Last layer of a brazed oil manifold, 125 mm across: a flat commutator slides on its rear face and opens and shuts seven windows in turn.

Angles start at one bolt, counter-clockwise from the shaft end.
- Channels in the layer ahead, 6 mm wide, end at 21 mm radius, 90°, then every 51.4°.
- The commutator's ring-shaped land is 8.3 mm wide at 21.74 mm mean radius, and its centre circles at 5.62 mm. A window that is changing over must be covered with at least 0.1 mm to spare on each side.
- A link sweeps 10.5 mm radius through the middle, where oil also flows.
- Seven 9.53 mm bolts at 49 mm radius, from 0°, centre the plate. Oil passes inward of them.
- 57 L/min through three windows; 155 bar.
- The layer must be recognisable at the rim. 10,000 a year.

The land's width settles the windows. At 8 mm in diameter they leave 0.15 mm of lap on each side. The land never bares a window wholly: of three outside it, one shows 32 mm² and two show 18 mm² each, so 57 L/min passes at 14 m/s. With a flow coefficient of 0.65 that costs about 2 bar of the 155. The same oil also crosses the plate inside the land, through about 80 mm² at 12 m/s, which costs about 1.5 bar more. The 3.5 bar in all is acceptable. A window is fully covered when the land's centre line crosses its middle. At 21 mm radius that happens with the commutator's offset at right angles to the window, as √(21² + 5.62²) = 21.74 mm.

The central hole is 25 mm. It clears the link by 2 mm and keeps 4.5 mm of steel to the windows.

The plate is stamped from DC01 so that it brazes with the other layers. Only then is the running face case-hardened and ground, to a finished thickness of 2.8 mm, since brazing heat would spoil an earlier finish.

Bolt openings 9.75 mm wide hold the windows' timing to the bolts. They stretch 3 mm inward for oil. A notch at 120° marks the layer.

The part in CadQuery (millimetres):

```python
"""Manifold valve plate."""

from math import cos, radians, sin
import cadquery as cq

STACK_D = 125
FACE_LAYER_T = 2.8
BOLT_R = 49
SLOT_INNER_R = 46  # oil passes beside the bolts
GUIDE_W = 9.75  # a close fit on the bolts centres the plate, and so times the windows
ROLLERS = 7
LINK_HOLE = 25
WINDOW_D = 8
WINDOW_R = 21
WINDOW_TURN = 90
NOTCH_R, NOTCH_DEPTH = 4, 1.2  # each kind of layer has its notch in the rim, which shows its place and side in the pack
NOTCHES = {"front": 80, "rear": 90, "port": 100, "transfer": 110, "valve": 120}


def polar(radius, angle):
    return radius * cos(radians(angle)), radius * sin(radians(angle))


def make_stack_plate(thickness, bore, slot):
    """A disc of the stack, with its seven oblong bolt openings."""
    return (
        cq.Workplane("XY")
        .circle(STACK_D / 2)
        .circle(bore / 2)
        .extrude(thickness)
        .polarArray((BOLT_R + SLOT_INNER_R) / 2, 0, 360, ROLLERS)
        .slot2D(BOLT_R - SLOT_INNER_R + slot, slot)
        .cutThruAll()
    )


kind = "valve"
thickness = FACE_LAYER_T
bore = LINK_HOLE

plate = (
    make_stack_plate(thickness, bore, GUIDE_W)
    .polarArray(WINDOW_R, WINDOW_TURN, 360, ROLLERS)
    .circle(WINDOW_D / 2)
    .cutThruAll()
    .pushPoints([polar(STACK_D / 2 + NOTCH_R - NOTCH_DEPTH, NOTCHES[kind])])
    .circle(NOTCH_R)
    .cutThruAll()
)

result = plate
```
